- Backbone of a prosthetic hand: holds four finger drives, thumb, circuit board and wrist.
- Datum: centre of the wrist face; x to the index side, y out of the palm, z to the fingertips.
- Knuckle axles at y -3; (x, z, lean toward x): (34.5, 105.5, 4°), (12, 109.5, -1°), (-9.5, 103, -6°), (-30.5, 98.5, -9°). The first is also rolled 9° about its length.
- Drives: housings 13 mm wide, backs 4.5 mm behind the axle, M2 threads 15 and 25 mm below it; 12 mm motors reach 80.5 mm below.
- Wrist plate: groove 13.08 mm wide, floor z 11, M3 screws at x -9.3 and 14.5, y -3.5.
- Thumb mount: face y 3, M3 screws at x 9.5 and 18.5, z 17.5.
- Board: back face, y -11, four M2 screws at (x, z) (-12.4, 46), (-15.4, 68.5), (22.3, 68.5), (27.5, 46).
- Covers leave x -27 to 37 at z 30, and -38 to 42 at z 95, both at y 0; about 2 mm less on each side at y -10. Their four M2 screws pass through the plate at (x, z) (3.3, 78.5), (-16.6, 75.6), (-10.4, 30), (22.2, 78).
- Loads: 32 N back on a straight fingertip, 73 mm past the axle; 500 N along z.
- 600 a year.

Four drives at four angles must sit true to each other, so one plate carries them all. It is milled from 6061-T6 and anodised; 600 a year does not pay for a casting tool and its finishing cuts.

The plate is 13 mm thick and fills the wrist groove. Troughs 13.08 mm wide let the housings sink in, which keeps the hand thin and backs the middle two on both sides. That leaves a 2.5 mm floor, with full-height ribs between the drives and a 9 mm prong under each housing's front.

The index trough is rolled 9°, which would thin its floor, so a 1 mm land backs it; its two screws lie in counterbores. The land is level with the board's posts. A 9.4 mm slot from the foot passes the leads of wrist, thumb and ring finger. The floor at the ribs' ends is the weak place: about 150 MPa is estimated at 32 N, to be tested.

CAD program (FreeCAD, mm):

```python
"""Chassis."""

import math

import FreeCAD as App
import Part
from FreeCAD import Vector

Y = Vector(0, 1, 0)
Z = Vector(0, 0, 1)


class Bore:
    def __init__(self, at, way, d, depth, kind="drilled", mouth=0, blind=False):
        self.at, self.way, self.d, self.depth = at, way, d, depth
        self.kind, self.mouth, self.blind = kind, mouth, blind


PITCH = {2: 0.4, 3: 0.5, 4: 0.7, 6: 1, 11: 0.5, 20: 1}
CLEAR = {2: 2.3, 3: 3.3, 4: 4.5}
SUNK = {2: 4.5, 3: 6.7, 4: 9}  # ISO 10642 heads
KNUCKLE_Y = -3
PROXIMAL, LITTLE_PROXIMAL = 42, 34
FINGERS = {"index": (34.5, 105.5, 4, PROXIMAL, 0), "middle": (12, 109.5, -1, PROXIMAL, 0), "ring": (-9.5, 103, -6, PROXIMAL, 0), "little": (-30.5, 98.5, -9, LITTLE_PROXIMAL, 78)}
ROLL = {"index": 9}  # its hinge is tilted, so that it closes toward the middle finger and both tips land on the thumb, 14 apart
COVER_SCREWS = [(3.3, 78.5), (-16.6, 75.6), (-10.4, 30), (22.2, 78)]
CHASSIS_Y, CHASSIS_FOOT, FOOT_SCREWS, WIRE_SLOT = (-10, 3), 11, (-9.3, 14.5), (9.4, 28)
TROUGH, TROUGH_END, PRONG, PRONG_END, RIB_END = 13.08, -85, 9, -11.5, -18.5
SEAT_LAND = (26, 74, 3)  # a land as high as the board's posts backs the index finger's tilted trough: x, z and radius of its corner
LAND_BORE = 6.1  # the counterbores of its two screws
BOARD_Y = -11
BOARD_SCREWS = [(-12.4, 46), (-15.4, 68.5), (22.3, 68.5), (27.5, 46)]
HOUSING_Y = (-4.5, 9.5)
HOUSING_Z = (-41.5, -10.6)
HOUSING_SCREWS = (-15, -25)
MOTOR_STACK = (4, 24, 11)
MOTOR_END = HOUSING_Z[0] - sum(MOTOR_STACK)
MOUNT_SCREWS = [(9.5, 17.5), (18.5, 17.5)]


def turned(point, degrees):
    """A point (u, v) turned by so many degrees from v toward u."""
    c, s = math.cos(math.radians(degrees)), math.sin(math.radians(degrees))
    return point[0] * c + point[1] * s, point[1] * c - point[0] * s


def plus(a, b):
    return tuple(u + v for u, v in zip(a, b))


def outline(*corners):
    """A face in the XZ plane with these corners, (x, z) or (x, z, radius)."""
    points, runs = [Vector(c[0], 0, c[1]) for c in corners], []
    for k, corner in enumerate(corners):
        p, radius = points[k], corner[2] if len(corner) > 2 else 0
        if not radius:
            runs.append((p,))
            continue
        a, b = (points[k - 1] - p).normalize(), (points[(k + 1) % len(points)] - p).normalize()
        half = a.getAngle(b) / 2
        runs.append((p + a * (radius / math.tan(half)), p + (a + b).normalize() * (radius / math.sin(half) - radius), p + b * (radius / math.tan(half))))
    return closed(runs)


def closed(runs):
    """The face inside arcs (three points) and corners (one), joined by straight lines."""
    edges = []
    for run, after in zip(runs, runs[1:] + runs[:1]):
        if len(run) == 3:
            edges.append(Part.Arc(*run).toShape())
        if (after[0] - run[-1]).Length > 1e-6:
            edges.append(Part.LineSegment(run[-1], after[0]).toShape())
    return Part.Face(Part.Wire(edges))


def knuckle_place(name):
    x, z, fan = FINGERS[name][:3]
    return App.Placement(Vector(x, KNUCKLE_Y, z), App.Rotation(Y, fan) * App.Rotation(Z, ROLL.get(name, 0)))


def roll_slope(name):
    return math.tan(math.radians(ROLL.get(name, 0)))


def on_palm(name, x, z):
    """A point (x, z) of a finger, as (x, z) of the hand."""
    return plus(FINGERS[name][:2], turned((x, z), FINGERS[name][2]))


def through(face, y0, y1):
    """A plan outline drawn out from y0 to y1."""
    return face.translated(Vector(0, y0, 0)).extrude(Vector(0, y1 - y0, 0))


def spun(*corners, at):
    """A profile (radius, z) turned about z."""
    return outline(*corners).revolve(Vector(0, 0, 0), Z, 360).transformed(at.toMatrix())


def pitch_of(hole):
    return PITCH[hole.d] if hole.kind == "tapped" else 0


def bored(holes):
    """What these holes take away: lead-in, bore, and under a blind thread the core hole with its point."""
    solids = []
    for h in holes:
        r, core, floor = h.d / 2, (h.d - pitch_of(h)) / 2, h.depth + 2.5 * pitch_of(h) * h.blind
        mouth = [(h.mouth / 2, 0), (r, h.mouth / 2 - r)] if h.mouth else [(r, 0)]
        below = [(core, h.depth), (core, floor)] if floor > h.depth else []
        point = core * math.tan(math.radians(20)) if h.blind else 0
        solids.append(spun((0, 0), *mouth, (r, h.depth), *below, (0, floor + point), at=App.Placement(h.at, App.Rotation(Z, h.way))))
    return solids


TROUGH_FLOOR, FOOT_Y = KNUCKLE_Y + HOUSING_Y[0], sum(CHASSIS_Y) / 2
HOUSING_SEATS = [(knuckle_place(f) * App.Placement(Vector(0, CHASSIS_Y[0] - KNUCKLE_Y, z), App.Rotation(Z, -Y)), 3 * roll_slope(f)) for f in FINGERS for z in HOUSING_SCREWS]  # a head's top, and how deep it lies
CHASSIS_HOLES = [*(Bore(seat.multVec(Z * deep), seat.Rotation.multVec(-Z), CLEAR[2], TROUGH_FLOOR - CHASSIS_Y[0] + deep, mouth=SUNK[2] + 2 * deep) for seat, deep in HOUSING_SEATS),
                 *(Bore(Vector(x, BOARD_Y, z), Y, 2, 4, "tapped", blind=True) for x, z in BOARD_SCREWS),
                 *(Bore(Vector(x, CHASSIS_Y[1], z), -Y, CLEAR[2], CHASSIS_Y[1] - CHASSIS_Y[0]) for x, z in COVER_SCREWS),
                 *(Bore(Vector(x, CHASSIS_Y[1], z), -Y, 3, 7, "tapped", 3.6, True) for x, z in MOUNT_SCREWS),
                 *(Bore(Vector(x, FOOT_Y, CHASSIS_FOOT), Z, 3, 7.5, "tapped", 3.6, True) for x in FOOT_SCREWS)]
LAND_BORE_DEPTH = CHASSIS_Y[0] - BOARD_Y + 0.3
LAND_BORES = [Bore(h.at - h.way * LAND_BORE_DEPTH, h.way, LAND_BORE, LAND_BORE_DEPTH, "flat") for h in CHASSIS_HOLES[:len(HOUSING_SCREWS)]]
holes = CHASSIS_HOLES + LAND_BORES

back, top = CHASSIS_Y
prongs = [(*on_palm(f, s * PRONG / 2 + 5 * roll_slope(f), z), r) for f in FINGERS for s, z, r in ((1, RIB_END, 2.2), (1, PRONG_END, 2), (-1, PRONG_END, 2), (-1, RIB_END, 2.2))]
slot, slot_top = WIRE_SLOT[0] / 2, WIRE_SLOT[1]
plan = outline((-14, CHASSIS_FOOT, 1), (-slot, CHASSIS_FOOT, 1), (-slot, slot_top, 3.2), (slot, slot_top, 3.2), (slot, CHASSIS_FOOT, 1), (18.5, CHASSIS_FOOT, 2), (24, 15.5, 3),
               (24, 32, 2.2), (33.5, 32, 3), *prongs[1:-1], (-24.3, 26.5, 3), (-14, 26.5, 2.2))
chassis = through(plan, back, top)
for f in FINGERS:
    left, right = -TROUGH / 2 - 12 * (f == "little"), TROUGH / 2 + 12 * (f == "index")
    trough = through(outline((left, TROUGH_END, 3.2), (right, TROUGH_END, 3.2), (right, 0), (left, 0)), *HOUSING_Y)
    chassis = chassis.cut(trough.transformed(knuckle_place(f).toMatrix()))

x, z = on_palm("middle", 0, MOTOR_END - 3.5)
lead = outline((x - 4.5, z - 4, 2.2), (x + 4.5, z - 4, 2.2), (x + 4.5, z + 4, 2.2), (x - 4.5, z + 4, 2.2))  # for the middle finger's lead
chassis = chassis.cut(through(lead, back, -back))

posts = [Part.makeCylinder(2.2, back - BOARD_Y, Vector(x, BOARD_Y, z), Y) for x, z in BOARD_SCREWS]
land = through(plan, BOARD_Y, back).common(through(outline(SEAT_LAND, (50, SEAT_LAND[1]), (50, 100), (SEAT_LAND[0], 100)), BOARD_Y, back))
chassis = chassis.fuse(posts + [land]).removeSplitter()
chassis = chassis.cut(bored(holes)).removeSplitter()

result = chassis
Part.show(result)
```
